This closes the upper part of the robot's right column and lets the speaker be heard. Datum: the column's inner front edge at its lower seam; x outward, y rearward, z up.

- Inner wall at x 0: its flanges, with their outer faces at y 1.5 in front and y 118.5 behind, hold M3 nuts at x 11, z 25, 310 and 598.
- Foot cover: starts 0.8 below z 0. A strip inside the outer face ties the two, with M4 nuts at y 60, z 14 and 44.
- Speaker, 40 mm square: parallel to a plane that leans back 13 degrees from y 0, z 619, and 7.5 behind it; centred 33 out and 101 up the slope.
- Emergency stop and its leads: reach x 62 at y 64, z 633.
- Upper deck: underside at z 765.
- Upper sonar ring, under that deck: from z 711 up, its end reaches x 3.3 and y 17.

Stay within x 80. It must come off for service. Forty a year.

The stop button's leads need 62 mm in the middle of the depth, but the front and rear need less. So the section is 58 mm wide at front and rear and bulges to 70 mm between y 40 and 80. The slanted sides also stiffen thin sheet.

It is one blank of 1.5 mm 5052, laser-cut and folded into seven faces: outer side, two slants, front, rear, the leaning top of the front and a lid. Lid and leaning face are bent first, then the long bends from the rear to the front.

The cover is 764 mm high, 1 mm under the deck. Above z 619 the front leans back parallel to the speaker and has 66 holes of 3.2 mm for the sound. The lean also clears the sonar ring: at z 711 the front is at y 21.6, 4.6 mm behind the ring's end.

Six M3 screws hold it to the inner wall and two M4 to the tie strip, all from outside, so it comes off without disturbing the column.

The part in CadQuery (millimetres):

```python
"""Right column cover."""

import math
import cadquery as cq

THIN = 1.5
BEND_R = 1.5  # inside
EDGE_R = 2  # free corners of blanks
CLEAR = {3: 3.4, 4: 4.5}
COLUMN_W, COLUMN_BULGE, COLUMN_D = 58, 70, 120
COLUMN_SECTION = [(0, 0), (COLUMN_W, 0), (COLUMN_BULGE, COLUMN_D / 3), (COLUMN_BULGE, 2 * COLUMN_D / 3), (COLUMN_W, COLUMN_D), (0, COLUMN_D)]
KNEE, COLUMN_TOP, TOP_LEAN = 619, 764, 34  # above the knee the front leans back
TOP_SLOPE = TOP_LEAN / (COLUMN_TOP - KNEE)
COVER_SCREW_X = 11
COVER_SCREW_Z = (25, 310, 598)
GRILLE_D, GRILLE_PITCH, GRILLE_COUNT, GRILLE_AT = 3.2, (7.7, 7.3), (6, 11), (27.5, 101)
FISHPLATE_Z = (14, 44)


def folded(thickness, into, *panels):
    """A bent sheet. The panels are the flat faces of one side, drawn to their sharp corners; where two share an edge the sheet is bent.
    The metal lies behind the first panel in the direction into."""
    corners = [[cq.Vector(p) for p in panel] for panel in panels]
    sides = [list(zip(c, c[1:] + c[:1])) for c in corners]
    normals = [sum((a.cross(b) for a, b in s), cq.Vector()).normalized() for s in sides]
    metal, set_back, bends = {0: cq.Vector(into).normalized()}, [[0.0] * len(c) for c in corners], []
    for child in range(1, len(panels)):
        for parent, i, j in ((p, i, j) for p in range(child) for i in range(len(sides[p])) for j in range(len(sides[child]))):
            (a, b), (c, d) = sides[parent][i], sides[child][j]
            along = (b - a).normalized()
            low, high = sorted(((c - a).dot(along), (d - a).dot(along)))
            low, high = max(low, 0), min(high, (b - a).Length)
            if max((c - a).cross(along).Length, (d - a).cross(along).Length) < 1e-4 and high - low > 1:
                break
        else:
            raise ValueError(f"panel {child} shares no edge with an earlier one")
        back, on = normals[parent].cross(along), normals[child].cross((d - c).normalized())
        angle, way = (back * -1).getAngle(on), 1 if on.dot(metal[parent]) > 0 else -1
        radius = BEND_R + (thickness if way > 0 else 0)
        metal[child] = back * (way * math.sin(angle)) + metal[parent] * math.cos(angle)
        set_back[parent][i] = set_back[child][j] = radius * math.tan(angle / 2)
        bends.append((parent, i, child, j, a + back * set_back[parent][i], along, back, low, high, angle, way * radius))

    solids = []
    for k, edges in enumerate(sides):
        ways = [(b - a).normalized() for a, b in edges]
        corners[k] = [
            a + (ways[i] * set_back[k][i - 1] - ways[i - 1] * set_back[k][i]) * (1 / ways[i - 1].cross(ways[i]).dot(normals[k]))
            for i, (a, _) in enumerate(edges)
        ]
        face = cq.Face.makeFromWires(cq.Wire.makePolygon(corners[k], close=True))
        free = [
            p for i, p in enumerate(corners[k])
            if not set_back[k][i - 1] + set_back[k][i] and ways[i - 1].getAngle(ways[i]) > math.radians(30)
        ]
        free = [v for v in face.Vertices() if any((v.Center() - p).Length < 1e-6 for p in free)]
        if free:
            face = face.fillet2D(EDGE_R, free)
        solids.append(cq.Solid.extrudeLinear(face, metal[k] * thickness))

    for parent, i, child, j, start, along, back, low, high, angle, radius in bends:
        for k, n in ((parent, i), (child, j)):
            ends = [(corners[k][m % len(corners[k])] - start).dot(along) for m in (n, n + 1)]
            low, high = max(low, min(ends)), min(high, max(ends))
        p, q, deep = start + along * low, start + along * high, metal[parent] * thickness
        section = cq.Face.makeFromWires(cq.Wire.makePolygon([p, q, q + deep, p + deep], close=True))
        centre = start + metal[parent] * radius
        solids.append(cq.Solid.revolve(section, math.degrees(angle), centre, centre + metal[parent].cross(back) * radius))
    return solids[0].fuse(*solids[1:], tol=1e-5).clean()


def flange(a, b, height):
    """A square-ended panel on the edge from a to b."""
    return [(*a, 0), (*b, 0), (*b, height), (*a, height)]


corner, bulge = COLUMN_SECTION[1:3]
ridge = COLUMN_W + (COLUMN_BULGE - COLUMN_W) * TOP_LEAN / bulge[1]  # where the leaning front meets the slanted side, at the top
walls = [flange(a, b, COLUMN_TOP) for a, b in zip(COLUMN_SECTION[2:], COLUMN_SECTION[3:])]
slant = [(*corner, 0), (*bulge, 0), (*bulge, COLUMN_TOP), (ridge, TOP_LEAN, COLUMN_TOP), (*corner, KNEE - 6)]
front = flange((0, 0), corner, KNEE)
top_edge = [(0, TOP_LEAN, COLUMN_TOP), (ridge - 2.2, TOP_LEAN, COLUMN_TOP)]
grille = [(0, 0, KNEE), (COLUMN_W - 2.5, 0, KNEE), *top_edge[::-1]]
inside = THIN + 0.4
lid = [*top_edge, *[(x - inside, y, COLUMN_TOP) for x, y in COLUMN_SECTION[2:4]], (COLUMN_W - inside, COLUMN_D - inside, COLUMN_TOP), (0, COLUMN_D - inside, COLUMN_TOP)]

cover = cq.Workplane(obj=folded(THIN, (-1, 0, 0), *walls, slant, front, grille, lid))

grille_holes = (
    cq.Workplane(cq.Plane(origin=(0, 0, KNEE), xDir=(1, 0, 0), normal=(0, -1, TOP_SLOPE)))
    .center(*GRILLE_AT)
    .rarray(*GRILLE_PITCH, *GRILLE_COUNT)
    .circle(GRILLE_D / 2)
    .extrude(2 * THIN, both=True)
)
cover_screws = (
    cq.Workplane("XZ")
    .pushPoints([(COVER_SCREW_X, z) for z in COVER_SCREW_Z])
    .circle(CLEAR[3] / 2)
    .extrude(2 * COLUMN_D, both=True)
)
fishplate_screws = (
    cq.Workplane("YZ", origin=(COLUMN_BULGE, 0, 0))
    .pushPoints([(COLUMN_D / 2, z) for z in FISHPLATE_Z])
    .circle(CLEAR[4] / 2)
    .extrude(2 * THIN, both=True)
)

result = cover.cut(grille_holes).cut(cover_screws).cut(fishplate_screws)
```
